- Soft guard over the knuckle end of a prosthetic hand, where it hits tables and door frames. It also covers the front of the joint between the two hard covers.
- Datum: wrist seam; x to the fingers, y out of the palm.
- Four knuckle axes at x 89.5, 90.5, 89.5 and 87.5, spaced 18.8 mm across the hand. The fingers sweep 10.8 mm round them.
- The covers meet at y 0 on both flanks. On the back they end at x 81. Together they are about 78 mm wide here, and can give up 0.9 mm of wall for a recess.
- A trim panel on the back ends at x 59.5.
- It should hint at natural knuckles, and peel off for service.
- White right through, so that scuffs don't show. Sun, sweat, 200 a year.

A guard that takes knocks and hides scuffs should be rubber coloured through. EPDM stands sun and sweat. It is pressed round a mandrel shaped like the hand, so it lies on the covers without tension and thin transfer tape holds it. Tape grips bare EPDM poorly, so the strip's inside is wiped clean and coated with a primer for EPDM first.

The strip wraps over the back and down both flanks to y 8.5. That carries it well past the covers' joint at y 0 and bridges it at the front, where dirt and fingers would find it.

The base is 1.2 mm thick: 0.8 mm in the recess above 0.1 mm of tape, and 0.4 mm proud. Behind each finger it swells by up to 1.1 mm more. These ridges put the most rubber where the hand strikes first, and they read as knuckles. They fade out toward the wrist and the flanks.

The front edge is scalloped, one arc per finger, and trimmed to the 10.8 mm sweep. On the back it runs up to 7.5 mm past the covers' edge at x 81, as a free lip over the knuckles with no tape under it. On the back the rear edge stops at x 62.3, short of the trim panel.

The part in build123d (millimetres):

```python
"""Knuckle strip. Here x runs from the wrist seam to the elbow, so the brief's x values are negative."""

import math
from bisect import bisect
from collections import namedtuple
from functools import cache
from build123d import *

X = Vector(1, 0, 0)
Y = Vector(0, 1, 0)


def polar(radius, angle):
    return Vector(radius * math.cos(math.radians(angle)), radius * math.sin(math.radians(angle)))


COARSE = {1.6: 0.35, 2: 0.4, 2.5: 0.45, 3: 0.5, 4: 0.7}
BOND = 0.1
Finger = namedtuple("Finger", "knuckle roll fan bend")
FINGERS = {
    "index": Finger((-89.5, -4.2, 28.2), -3, 4, 37),
    "middle": Finger((-90.5, -5.3, 9.4), 0, 1.5, 44),
    "ring": Finger((-89.5, -4.5, -9.4), 3, -1.5, 54),
    "little": Finger((-87.5, -2.7, -28.2), 8, -5, 66),
}
WRIST_D, SEAM = 49, 0.5
PALM_ROWS = [
    (-91, -15.7, 3, -37.8, 37.8, 4, 1.9, -5),
    (-84, -16.9, 9, -38.6, 38.1, 4, 1.9, -5),
    (-79, -17.6, 19, -39.2, 38.2, 4, 1.85, -5),
    (-72, -18.6, 20.7, -39.5, 38.1, 4, 1.85, -5),
    (-62, -19.8, 21, -39.2, 37.5, 3.9, 1.85, -5),
    (-50, -20.8, 22.3, -36.8, 36.2, 3.5, 1.95, -5),
    (-35, -22, 24, -33.5, 33.5, 3.2, 2.15, -3.5),
    (-20, -23, 24.5, -30, 30, 2.7, 2.1, -2),
    (-10, -23.7, 24.5, -27, 27, 2.3, 2, -1),
    (0, -WRIST_D / 2, WRIST_D / 2, -WRIST_D / 2, WRIST_D / 2, 2, 2, 0),
]
RECESS = 0.9
PROUD = 0.4
KNUCKLE_ROOM = 10.8
STRIP_SIDE = [(-62.3, -30), (-62.3, -19.5, 6), (-73.5, 0, 8), (-75.5, 8.5, 2), (-95, 8.5), (-95, -30)]
STRIP_FRONT, STRIP_CUSP, STRIP_CORNER, STRIP_RIDGE = 2.6, 1.3, 4, 1.1


def arcs_and_lines(spans):
    """A face bounded by arcs (start, middle, end) and the straight lines between them."""
    edges = []
    for (start, middle, end), (following, _, _) in zip(spans, spans[1:] + spans[:1]):
        if (end - start).length > 1e-6:
            edges.append(Edge.make_three_point_arc(start, middle, end))
        if (following - end).length > 1e-6:
            edges.append(Edge.make_line(end, following))
    face = Face(Wire(edges))
    return face if face.normal_at().Z > 0 else -face


def rounded(corners):
    """A polygon of corners (x, y) or (x, y, radius)."""
    points, spans = [Vector(*c[:2]) for c in corners], []
    for k, (corner, p) in enumerate(zip(corners, points)):
        radius = corner[2] if len(corner) > 2 else 0
        a, b = (points[k - 1] - p).normalized(), (points[(k + 1) % len(points)] - p).normalized()
        half = math.radians(a.get_angle(b)) / 2
        leg = radius / math.tan(half)
        spans.append((p + a * leg, p + (a + b).normalized() * (radius / math.sin(half) - radius) if radius else p, p + b * leg))
    return arcs_and_lines(spans)


def belt(*wheels):
    """The outline that runs anticlockwise round wheels (centre, radius); a negative radius is a hollow."""
    wheels, normals, spans = [(Vector(c), r) for c, r in wheels], [], []
    for (a, ra), (b, rb) in zip(wheels, wheels[1:] + wheels[:1]):
        normals.append(heading(b - a) - math.degrees(math.acos((ra - rb) / (b - a).length)))
    for k, (centre, radius) in enumerate(wheels):
        turn = (normals[k] - normals[k - 1]) % 360 - 360 * (radius < 0)
        spans.append(tuple(centre + polar(radius, normals[k - 1] + turn * part) for part in (0, 0.5, 1)))
    return arcs_and_lines(spans)


def heading(v):
    return math.degrees(math.atan2(v.Y, v.X))


def prism(face, start, end, plane=Plane.XY):
    """The face, drawn on the plane, from start to end along the plane's normal."""
    return Solid.extrude(plane.offset(start) * face, plane.z_dir * (end - start))


def slab(face, width):
    return prism(face, -width / 2, width / 2)


def half_section(*steps):
    """The section of a round piece about Z, from its corners (diameter, z)."""
    return Face(Wire.make_polygon([(d / 2, 0, z) for d, z in steps]))


def pitch_of(hole):
    return hole.pitch or COARSE[hole.d]


def pilot_of(hole):
    """Diameter and depth of the drill that goes ahead of a tap, reamer or boring head."""
    if hole.kind == "tap":
        return round(hole.d - pitch_of(hole), 2), hole.depth + 2 * pitch_of(hole) * bool(hole.end)
    if hole.kind == "ream":
        return round(hole.d - (0.1 if hole.d <= 3 else 0.2), 1), hole.depth + 0.55 * bool(hole.end)
    return hole.d - 0.5 * (hole.kind == "bore"), hole.depth


def drill(holes):
    """Cuts the holes into the part that is being built."""
    for hole in holes:
        mouth = [(hole.sink, 0), (hole.d, (hole.sink - hole.d) / 2)] if hole.sink else [(hole.d, 0)]
        d, depth = pilot_of(hole) if hole.end else (hole.d, hole.depth)
        ahead = [(d, hole.depth), (d, depth)] if depth > hole.depth else []
        point = d / 2 / math.tan(math.radians(hole.end / 2)) if 0 < hole.end < 180 else 0
        section = half_section((0, 0), *mouth, (hole.d, hole.depth), *ahead, (0, depth + point))
        add(Plane(hole.at, z_dir=hole.way) * Solid.revolve(section, 360, Axis.Z), mode=Mode.SUBTRACT)


def blend(rows, x):
    """The row at x, on curves that pass through the given rows and never overshoot them."""
    k = min(max(bisect([r[0] for r in rows], x) - 1, 0), len(rows) - 2)
    h = rows[k + 1][0] - rows[k][0]
    t, out = (x - rows[k][0]) / h, []
    for i in range(1, len(rows[0])):
        before, here, after = ((rows[j + 1][i] - rows[j][i]) / (rows[j + 1][0] - rows[j][0]) for j in (max(k - 1, 0), k, min(k + 1, len(rows) - 2)))
        p, q = (2 * rate * here / (rate + here) if rate * here > 0 else 0 for rate in (before, after))
        out.append((1 + 2 * t) * (1 - t) ** 2 * rows[k][i] + t * (1 - t) ** 2 * h * p + t * t * (3 - 2 * t) * rows[k + 1][i] + t * t * (t - 1) * h * q)
    return out


def steps(start, end, count):
    return [start + (end - start) * k / count for k in range(count + 1)]


def around(count):
    return steps(0, 360, count)[:-1]


def ease(t):
    t = min(max(t, 0), 1)
    return t * t * (3 - 2 * t)


class Skin:
    """A smooth surface along x through rows; nose and tail are the lengths over which its ends close."""

    def __init__(self, rows, nose=0, tail=0):
        self.rows = [r if len(r) > 5 else (*r, 2, 2, (r[1] + r[2]) / 2) for r in rows]
        self.start, self.end, self.nose, self.tail = rows[0][0], rows[-1][0], nose, tail

    def point(self, x, angle, inset=0):
        if inset:
            return self.point(x, angle) - self.normal(x, angle) * inset
        y0, y1, z0, z1, low, high, mid = blend(self.rows, x)
        c, s, _ = polar(1, angle)
        n = high if c > 0 else low
        reach = (abs(c) ** n + abs(s) ** n) ** (-1 / n)
        into = max(self.nose and 1 - (x - self.start) / self.nose, self.tail and 1 - (self.end - x) / self.tail, 0)
        deep, wide = math.sqrt(1 - into**2), (1 - into**low) ** (1 / low)
        return Vector(x, mid + c * reach * deep * (y1 - mid if c > 0 else mid - y0), (z0 + z1) / 2 + s * reach * wide * (z1 - z0) / 2)

    def normal(self, x, angle):
        return (self.point(x, angle + 0.5) - self.point(x, angle - 0.5)).cross(self.point(x + 0.01, angle) - self.point(x - 0.01, angle)).normalized()

    def under(self, p, inset=0):
        """The point of the skin on the line from its middle through p."""
        y0, y1, z0, z1, _, _, mid = blend(self.rows, p.X)
        return self.point(p.X, heading(Vector((p.Y - mid) / (y1 - mid if p.Y > mid else mid - y0), (2 * p.Z - z0 - z1) / (z1 - z0))), inset)

    def seat(self, x, angle):
        """The plane that touches the skin there, its z pointing out."""
        out = self.normal(x, angle)
        return Plane(self.point(x, angle), x_dir=X - out * out.X, z_dir=out)

    def solid(self, inset=0, span=None, count=12, points=32):
        """The body, less inset all round (a number, or a function of the place)."""
        first, last = span or (self.start + self.nose, self.end - self.tail)
        closing = [math.sin(math.radians(a)) for a in (18, 35, 51, 66, 80)]
        crowd = 0 if self.nose or self.tail else 0.11  # sections crowd toward open ends, where a loft would ripple
        stations = [first + (last - first) * (t - crowd * math.sin(2 * math.pi * t)) for t in steps(0, 1, count)]
        xs = [first - self.nose * c for c in closing[::-1] if self.nose] + stations + [last + self.tail * c for c in closing if self.tail]
        hoops = [[self.point(x, a, inset(self.point(x, a)) if callable(inset) else inset) for a in around(points)] for x in xs]
        for k in (0, -1):
            level = xs[k] if span else sum(p.X for p in hoops[k]) / points
            hoops[k] = [Vector(level, p.Y, p.Z) for p in hoops[k]]
        return Solid.make_loft([hoop(h) for h in hoops])


def hoop(points):
    return Wire([Edge.make_spline(points, periodic=True, parameters=list(range(len(points) + 1)))])


def largest(shape):
    return max(shape.solids(), key=lambda s: s.volume)


KNUCKLES = {name: Pos(f.knuckle) * Rot(f.roll, 0, 0) * Rot(0, 180 + f.fan, 0) for name, f in FINGERS.items()}
PALM = Skin(PALM_ROWS)
BACK = Plane.XZ  # outlines (x, z) seen on the back of the hand; its normal is -y


@cache
def palm_form(inset=0):
    return PALM.solid(inset, (PALM.start - inset, -SEAM + inset), count=24, points=40)


def knuckle_room(grow=0):
    """What the fingers sweep; it closes in on the rounded outer sides of the row."""
    full, narrow = (belt(((0, 0), r), ((30, -r), 0), ((30, 30), 0), ((3.5 - r, 30), 0)) for r in (KNUCKLE_ROOM + grow, KNUCKLE_ROOM + grow - 3.5))
    rooms = []
    for name, place in KNUCKLES.items():
        outer = {"index": -1, "little": 1}.get(name, 0)
        levels = [(-10 * outer, full), (5 * outer, full), (17 * outer, narrow)] if outer else [(-10, full), (10, full)]
        rooms.append(place * Solid.make_loft([Pos(0, 0, z) * face.outer_wire() for z, face in levels], ruled=True))
    return rooms


def strip_inset(p):
    """The strip rises in a ridge behind each finger."""
    pitch = FINGERS["index"].knuckle[2] - FINGERS["middle"].knuckle[2]
    wave = math.sqrt(math.sin(math.pi * p.Z / pitch) ** 2 + 0.02) if abs(p.Z) < 1.5 * pitch else 1
    return -PROUD - STRIP_RIDGE * wave * ease((STRIP_SIDE[0][0] - 2 - p.X) / 22) * ease((-p.Y - 7) / 7)


@cache
def strip_form():
    """The outside of the knuckle strip, trimmed to its edges."""
    crests = [Vector(f.knuckle[0] + STRIP_FRONT, f.knuckle[2]) for f in FINGERS.values()]
    cusps = [crests[0] + Y * 14 + X * STRIP_CORNER, *((a + b) / 2 + X * STRIP_CUSP / 4 for a, b in zip(crests, crests[1:])), crests[-1] - Y * 14 + X * STRIP_CORNER]
    front = arcs_and_lines([(a, c - X * STRIP_CUSP / 2, b) for a, c, b in zip(cusps, crests, cusps[1:])] + [(Vector(-50, z),) * 3 for z in (-45, 45)])
    form = PALM.solid(strip_inset, (PALM.start, -58), count=14, points=120) & slab(rounded(STRIP_SIDE), 100) & prism(front, -20, 30, BACK)
    for room in knuckle_room():
        form -= room
    return largest(form)


form = strip_form()
holes = ()

with BuildPart() as part:
    add(largest(form - palm_form(RECESS - BOND)))
    drill(holes)

result = part.part
```
